A rotary module with a 50 x 50 mm section is bolted to its machine by this housing, which also encloses the encoder and wiring. From the rear mounting face: four M4 screws on a 30 mm square with 7 mm sleeves 1.6 deep, a 16 x 5 ball bearing at 1.5 to 6.5, a cam sweeping 25 mm across at 18.7 to 22.7, an encoder cap 44.2 across up to 29, and the motor housing at 32, whose 45 mm plate rim stands 3 into this part and which takes two M3 x 35 screws 6.5 deep on a 50 mm circle and holds a 2 mm dowel, 4 proud, on the same circle. The encoder board's tab, 16.5 wide and centred 5.8 off the axis on the encoder wires' side, rises to 24.3 above the axis; with its socket it lies at 27.75 to 30.5. The top, 25 above the axis, must take a 5 mm sensor at 21, separate slack for 230 V leads and encoder wires, the leads' connector, 5.2 wide, at 18.7 to 26.7 with 3 more to the rear for its plug, and an M2.5 screw at 3.4 for the plug cover that closes it, M3 corner screws on a 58 mm circle stay free, and the rear face sees 99 N·m of tilt at rest; 800 a year. The housing is anodised and must be earthed through its screws.

Pockets enter from the front, the rear and the top, so it is milled from square 6061-T6 bar in three set-ups.

The two inner pockets have flat roofs, 19 and 10 mm above the axis. That leaves metal under the top face for the wires: a trough 5 deep on the encoder's side, and on the motor's side a trench 4 deep and a bay 13.8 deep. The bay lies over the lower roof, with 1.2 mm left between them.

Tilting about the lower edge, each upper M4 takes 99·0.040 / (2·(0.040² + 0.010²)) = 1.2 kN; below the sleeve seats 6.4 mm of thread remains, 1.6 diameters. The M3 heads sink into counterbores 3.5 deep, clear of the mounting face. The counterbores' floors are kept bare of anodising, so that the screws earth the housing. A 45 mm pilot, 3.3 deep, centres the housing on the plate before the faces meet, and a 2 mm dowel hole fixes which way up it goes.

The model, in CadQuery:

```python
"""Rear housing, built from its rear mounting face along +z, with its top toward +y and the motor's leads toward +x.

A name that ends in _X is a station along that z; one that ends in _Y is a place across the module, along x.
"""

from math import cos, radians, sin, tan
import cadquery as cq

SIDE = 50
CORNER_D = 66
REAR_L = 32
REAR_LUG = 18
RELIEF, RELIEF_R, RELIEF_EDGE = 8, 4, 1.5
BREAK = 0.3
LEAD = 0.4
SLIP = 0.02
PITCH = {2: 0.4, 2.5: 0.45, 3: 0.5, 4: 0.7, 5: 0.5, 9: 0.5}
CLEAR = {2: 2.2, 2.5: 2.7, 3: 3.2}
POINT = 140  # drill point
DOWEL_D, DOWEL_L = 2, 8  # ISO 2338 m6, in H7 holes
CORNER_PCD, CORNER_HOLE = 58, 3.4
GRID, GRID_M, GRID_THREAD = 30, 4, 8  # rear grid
SLEEVE_D, SLEEVE_DEPTH = 7, 1.6  # H7 seats for 7 x 3 centring sleeves
PLATE_D = 45
TAB_Y = -5.8
TAB_WAY_W = 17
SENSOR_X = 21
NUT_ROOM_D = 8.4
NUT_ROOM_DEPTH = 2.8
SENSOR_HOLE = 5.5
PILOT_DEPTH, ROOM_D, ROOM_X, ROOM_ROOF, ROOM_R = 3.3, 44.8, 17.5, 19, 6
WELL_D, WELL_X, WELL_ROOF = 34, 7, 10
TAIL_BEARING_D = 16
TAIL_BEARING_X = 1.5
TAIL_SEAT_D, TAIL_SHOULDER_D, TAIL_MOUTH_D = TAIL_BEARING_D + SLIP, 15, 17  # G7, bonded
JOIN_PCD, JOIN_ANGLES, JOIN_DOWEL_ANGLE = 50, (60, 240), 330  # the dowel blocks a housing that is turned round
JOIN_M, JOIN_SCREW_L, JOIN_GRIP, JOIN_HEAD_ROOM = 3, 35, 6.5, 5.7  # drawn up to 4 kN each
WAY_R, WINDOW_X, WINDOW_DEPTH = 2.5, 26.3, 9.5  # the window holds the board's tab
WINDOW_NEAR, WINDOW_FAR = TAB_Y - TAB_WAY_W / 2, TAB_Y + TAB_WAY_W / 2
TROUGH_X, TROUGH_FAR, TROUGH_DEPTH = 3.5, -5.2, 5  # holds the fold of the encoder's wires
TRENCH_Y = 7.5
TRENCH_W = 5.6
TRENCH_DEPTH = 4
TRENCH_NEAR, TRENCH_FAR = TRENCH_Y - TRENCH_W / 2, TRENCH_Y + TRENCH_W / 2
INLINE_X = 18.7
INLINE_L = 8
INLINE_OUT = 3
NEST_L, NEST_DEPTH, NEST_R = 10.6, 5, 2  # the leads' in-line connector lies in this nest
BAY_L, BAY_W, BAY_DEPTH, BAY_R = 11, 7.8, 13.8, 3  # holds the service loop of the motor plug's leads
BAY_X = INLINE_X - INLINE_OUT - BAY_L
TONGUE_T = 3
PLUG_X = 10
TOWER_SCREW_X = 3.4
COVER_SINK_D, COVER_HEAD_D = 5.5, 4.7  # ISO 14581 M2.5
COVER_SCREW_L = 8
HEAD_SUNK = (COVER_SINK_D - COVER_HEAD_D) / 2


def polar(diameter, angles):
    return [(diameter / 2 * cos(radians(a)), diameter / 2 * sin(radians(a))) for a in angles]


CORNER_HOLES = polar(CORNER_PCD, (45, 135, 225, 315))
GRID_HOLES = [(x * GRID / 2, y * GRID / 2) for x, y in ((1, 1), (-1, 1), (-1, -1), (1, -1))]
JOIN_HOLES = polar(JOIN_PCD, JOIN_ANGLES)
JOIN_DOWEL = polar(JOIN_PCD, [JOIN_DOWEL_ANGLE])[0]
COVER_THREAD = COVER_SCREW_L + HEAD_SUNK - TONGUE_T + 0.9
JOIN_DOWEL_DEPTH = DOWEL_L / 2 + 0.3

# A housing's top face, with x along and y across the module
TOP_FACE = cq.Plane(origin=(0, SIDE / 2, 0), xDir=(0, 0, 1), normal=(0, 1, 0))


def drill_depth(size, thread):
    """Full-diameter depth of the core hole under a blind thread."""
    return thread + 2 * PITCH[size]


def drill_tip(diameter):
    return diameter / 2 / tan(radians(POINT / 2))


def turned(points):
    """A turned piece from its half section through (radius, z) points."""
    return cq.Workplane("XZ").polyline(points).close().revolve(360, (0, 0, 0), (0, 1, 0))


def tapping(size, thread):
    """A blind tapped hole, from z = 0 down."""
    core, depth = size - PITCH[size], drill_depth(size, thread)
    return turned([
        (0, 0), (size / 2, 0), (size / 2, -thread), (core / 2, -thread),
        (core / 2, -depth), (0, -depth - drill_tip(core))])


def reaming(diameter, depth):
    """A blind reamed hole with its lead-in, from z = 0 down."""
    core = diameter - 0.2
    return turned([
        (0, 0), (diameter / 2 + BREAK, 0), (diameter / 2, -BREAK), (diameter / 2, -depth),
        (core / 2, -depth), (core / 2, -depth - 0.6), (0, -depth - 0.6 - drill_tip(core))])


def d_pocket(diameter, flat, radius, x):
    """A round pocket from z = x to the front, cut by one flat at y = flat; its two corners are rounded."""
    above = (
        cq.Workplane("XY", origin=(0, flat + diameter / 2, x))
        .rect(diameter, diameter)
        .extrude(REAR_L - x)
    )
    return (
        cq.Workplane("XY", origin=(0, 0, x))
        .circle(diameter / 2)
        .extrude(REAR_L - x)
        .cut(above)
        .edges("|Z").edges(">Y")
        .fillet(radius)
    )


def way(start, end, near, far, depth, radius=WAY_R):
    """A pocket in a top face, along and across the module."""
    return (
        cq.Workplane(TOP_FACE)
        .center((start + end) / 2, (near + far) / 2)
        .rect(end - start, far - near)
        .extrude(-depth)
        .edges("|Y")
        .fillet(radius)
    )


OPEN_X = REAR_L + 2 * WAY_R  # where a way that is open to the front ends
WINDOW = way(WINDOW_X, OPEN_X, WINDOW_NEAR, WINDOW_FAR, WINDOW_DEPTH)
TROUGH = way(TROUGH_X, OPEN_X, WINDOW_NEAR, TROUGH_FAR, TROUGH_DEPTH)
TRENCH = way(PLUG_X, OPEN_X, TRENCH_NEAR, TRENCH_FAR, TRENCH_DEPTH, NEST_R)
NEST = way(INLINE_X + (INLINE_L - NEST_L) / 2, INLINE_X + (INLINE_L + NEST_L) / 2, TRENCH_NEAR, TRENCH_FAR, NEST_DEPTH, NEST_R)
BAY = way(BAY_X, BAY_X + BAY_L, TRENCH_FAR - BAY_W, TRENCH_FAR, BAY_DEPTH, BAY_R)

body = (
    cq.Workplane("XY")
    .rect(SIDE, SIDE)
    .extrude(REAR_LUG)
    .intersect(cq.Workplane("XY").circle(CORNER_D / 2).extrude(REAR_LUG))
    .faces("<Z").edges()
    .chamfer(BREAK)
)

# The section in front of the rear lugs: a square less four corner reliefs
wall = SIDE / 2 - RELIEF
front = cq.Workplane("XY", origin=(0, 0, REAR_LUG))
waist = (
    front.rect(SIDE, 2 * wall).extrude(REAR_L - REAR_LUG)
    .union(cq.Workplane("XY", origin=(0, 0, REAR_LUG)).rect(2 * wall, SIDE).extrude(REAR_L - REAR_LUG))
    .edges("|Z")
    .edges(cq.selectors.BoxSelector((-wall - 1, -wall - 1, 0), (wall + 1, wall + 1, REAR_L)))
    .fillet(RELIEF_R)
    .edges("|Z and (<X or >X or <Y or >Y)")
    .chamfer(RELIEF_EDGE)
    .faces(">Z").edges()
    .chamfer(BREAK)
)
housing = body.union(waist)

# Pilot, pockets and the seat of the ball bearing
housing = housing.cut(turned([
    (0, 0), (TAIL_MOUTH_D / 2, 0), (TAIL_SHOULDER_D / 2, (TAIL_MOUTH_D - TAIL_SHOULDER_D) / 2), (TAIL_SHOULDER_D / 2, TAIL_BEARING_X),
    (TAIL_SEAT_D / 2, TAIL_BEARING_X), (TAIL_SEAT_D / 2, WELL_X - LEAD), (TAIL_SEAT_D / 2 + LEAD, WELL_X), (TAIL_SEAT_D / 2 + LEAD, REAR_L - PILOT_DEPTH),
    (PLATE_D / 2, REAR_L - PILOT_DEPTH), (PLATE_D / 2, REAR_L - BREAK), (PLATE_D / 2 + BREAK, REAR_L), (0, REAR_L)]))
housing = housing.cut(d_pocket(WELL_D, WELL_ROOF, ROOM_R, WELL_X))
housing = housing.cut(d_pocket(ROOM_D, ROOM_ROOF, ROOM_R, ROOM_X))

# Mounting holes
housing = housing.cut(cq.Workplane("XY").pushPoints(CORNER_HOLES).circle(CORNER_HOLE / 2).extrude(REAR_LUG))
grid_tapping = tapping(GRID_M, GRID_THREAD).rotate((0, 0, 0), (1, 0, 0), 180)
for x, y in GRID_HOLES:
    housing = housing.cut(grid_tapping.translate((x, y, 0)))
housing = housing.cut(cq.Workplane("XY").pushPoints(GRID_HOLES).circle(SLEEVE_D / 2).extrude(SLEEVE_DEPTH))

# Screws and dowel to the motor housing
housing = (
    housing
    .cut(cq.Workplane("XY").pushPoints(JOIN_HOLES).circle(CLEAR[JOIN_M] / 2).extrude(REAR_L))
    .cut(cq.Workplane("XY").pushPoints(JOIN_HOLES).circle(JOIN_HEAD_ROOM / 2).extrude(REAR_L + JOIN_GRIP - JOIN_SCREW_L))
    .cut(reaming(DOWEL_D, JOIN_DOWEL_DEPTH).translate((JOIN_DOWEL[0], JOIN_DOWEL[1], REAR_L)))
)

# Under the cover: wire ways, room for the sensor and its nut, and a screw thread
for pocket in (WINDOW, TROUGH, TRENCH, NEST, BAY):
    housing = housing.cut(pocket)
housing = (
    housing
    .copyWorkplane(cq.Workplane(TOP_FACE))
    .pushPoints([(SENSOR_X, 0)])
    .cboreHole(SENSOR_HOLE, NUT_ROOM_D, NUT_ROOM_DEPTH, SIDE / 2 - ROOM_ROOF + 1)
)
housing = housing.cut(
    tapping(2.5, COVER_THREAD)
    .rotate((0, 0, 0), (1, 0, 0), -90)
    .translate((0, SIDE / 2, TOWER_SCREW_X))
)

result = housing
```
